On top of an X-ray detector's cover sits a bracket that needs hiding. Datum is the cover's flat top, 417 mm long and 397 wide over its 9 mm edge radius, with the beam at its middle; plus is toward the C. Plates and wiring come up through an opening in this top, from -150 to +198 and 100 mm to each side.

Two upright plates stand with outer faces 83 mm to each side, up to 67 mm high. Steel weights between them reach 69 mm, from -25 to +133 along the length. The plates' rear edges begin at +197 and lean forward by 1.5 degrees; each has an M4 thread, 79 mm off the middle and 40 mm up. The C, 100 mm wide and up to 70 mm high, enters from the rear.

A push button with a 12 mm thread must be in reach from the front. The hood gets wiped, splashed and bumped, has wiring under it, and must lift off for service. 100 a year.

At 100 a year, a vacuum-formed hood on a simple tool is right. I form it in flame-retardant ABS to a wall of about 3 mm, with 1.5 degrees of draft so that it leaves the tool. That takes 5 mm sheet: with 50 mm of it round the tool, the draw stretches 0.16 m² to about 0.28 and leaves 2.9 mm on average.

It is 400 x 220 mm at the rim, which just stays on the flat top, covers that opening and clears the plates. Its back wall then lies on their leaning edges, so two M4 screws through it go straight into their threads and hold the hood.

The crown peaks at about 97 mm near the middle and falls both ways, so splashes run off. Over the rear end of the weights it still leaves more than 10 mm. The upper edges have a 10 mm radius, which forms without thinning sharply and is easy to wipe.

A notch in the back wall, 104 mm wide and 71 high, passes the C with 2 mm to each side. The roof's rear slope leads water to this gap, and left open it would let splashes reach the wiring. So I glue a frame of 3 mm closed-cell foam inside the back wall round the notch, 12 mm wide at the sides and up to the roof, with an opening 98 mm wide and 67 high that hugs the C. The frame is open at the rim, so it lifts off with the hood. The button's 12.2 mm hole is in the front wall, 30 mm up. Notch and holes are routed and drilled after forming.

The model, in CadQuery:

```python
"""Detector dome."""

import math
import cadquery as cq

COVER_WALL = 3
DRAFT = 1.5
SEAM_GAP = 0.1
C_W = 100
TUBE_R = 20
DOME_L, DOME_W, DOME_CROWN = 400, 220, [(-230, 46), (-70, 106, 500), (230, 76)]
CHEEK_T = 8
CHEEK_Y = 75


def sin(degrees):
    return math.sin(math.radians(degrees))


def cos(degrees):
    return math.cos(math.radians(degrees))


def tan(degrees):
    return math.tan(math.radians(degrees))


def drill(at, along, d, depth, ys=(0,)):
    """Cutters for holes through a wall, side by side along y."""
    over = 0.6
    return (
        cq.Workplane(cq.Plane(origin=at, xDir=(0, 1, 0), normal=along))
        .workplane(offset=-over)
        .pushPoints([(y, 0) for y in ys])
        .circle(d / 2)
        .extrude(depth + 2 * over)
    )


def hood(length, width, corner, crown, edge, inset, draft=DRAFT):
    """A drafted box on z = 0 under a crowned top, inset from the outside. It starts 20 lower, as its forming tool does."""
    skirt = 20 * tan(draft) - inset
    (x0, z0), (x1, z1, r), (x2, z2) = crown

    # the crown's arc touches both slopes at this distance from their corner
    rise, fall = math.atan2(z1 - z0, x1 - x0), math.atan2(z1 - z2, x2 - x1)
    reach = r * math.tan((rise + fall) / 2)
    top = (
        cq.Workplane("XZ")
        .moveTo(x0, z0)
        .lineTo(x1 - reach * math.cos(rise), z1 - reach * math.sin(rise))
        .tangentArcPoint((x1 + reach * math.cos(fall), z1 - reach * math.sin(fall)), relative=False)
        .lineTo(x2, z2)
        .lineTo(x2, -60)
        .lineTo(x0, -60)
        .close()
    )
    if inset:
        top = top.offset2D(-inset, "intersection")
    top = top.extrude(width, both=True)

    base = cq.Sketch().rect(length + 2 * skirt, width + 2 * skirt).vertices().fillet(corner + skirt)
    return (
        cq.Workplane("XY", origin=(0, 0, -20))
        .placeSketch(base)
        .extrude(z1 + 30, taper=draft)
        .intersect(top)
        # the rim of the top, without the lines across it where the arc meets the slopes
        .edges()
        .filter(lambda e: e.Center().z > 40 and (abs(e.Center().x) > length / 2 - 10 or abs(e.Center().y) > 1))
        .fillet(edge - inset)
    )


CHEEK_MID, NECK_HALF, NECK_R = CHEEK_Y + CHEEK_T / 2, C_W / 2 + 2, 6
DOME_NECK = 71
SCREW_Z = 40
LASER_BUTTON_Z = 30


def dome_form(inset):
    return hood(DOME_L, DOME_W, TUBE_R, DOME_CROWN, 10, inset)


# The wall of the formed cover above z = 0
below = cq.Workplane("XY", origin=(0, 0, SEAM_GAP)).rect(2 * DOME_L, 2 * DOME_W).extrude(-50)
cover = dome_form(0).cut(dome_form(COVER_WALL)).cut(below)

# The notch for the C in the cover's back wall
neck = (
    cq.Workplane("YZ", origin=(DOME_L / 2 + 5, 0, 0))
    .center(0, (DOME_NECK - 40) / 2)
    .rect(2 * NECK_HALF, DOME_NECK + 40)
    .extrude(-22)
    .edges("|X")
    .fillet(NECK_R)
)
cover = cover.cut(neck)  # a foam frame, a piece of its own, is glued in behind it and hugs the C

# Cover screws square into the drafted back, and the laser button in the front
dome_screws = drill(
    (DOME_L / 2 - SCREW_Z * tan(DRAFT), 0, SCREW_Z),
    (-cos(DRAFT), 0, -sin(DRAFT)),
    4.5,
    COVER_WALL,
    (-CHEEK_MID, CHEEK_MID),
)
dome_button = drill(
    (-DOME_L / 2 + LASER_BUTTON_Z * tan(DRAFT), 0, LASER_BUTTON_Z),
    (cos(DRAFT), 0, -sin(DRAFT)),
    12.2,
    COVER_WALL,
)
cover = cover.cut(dome_screws).cut(dome_button)

result = cover
```
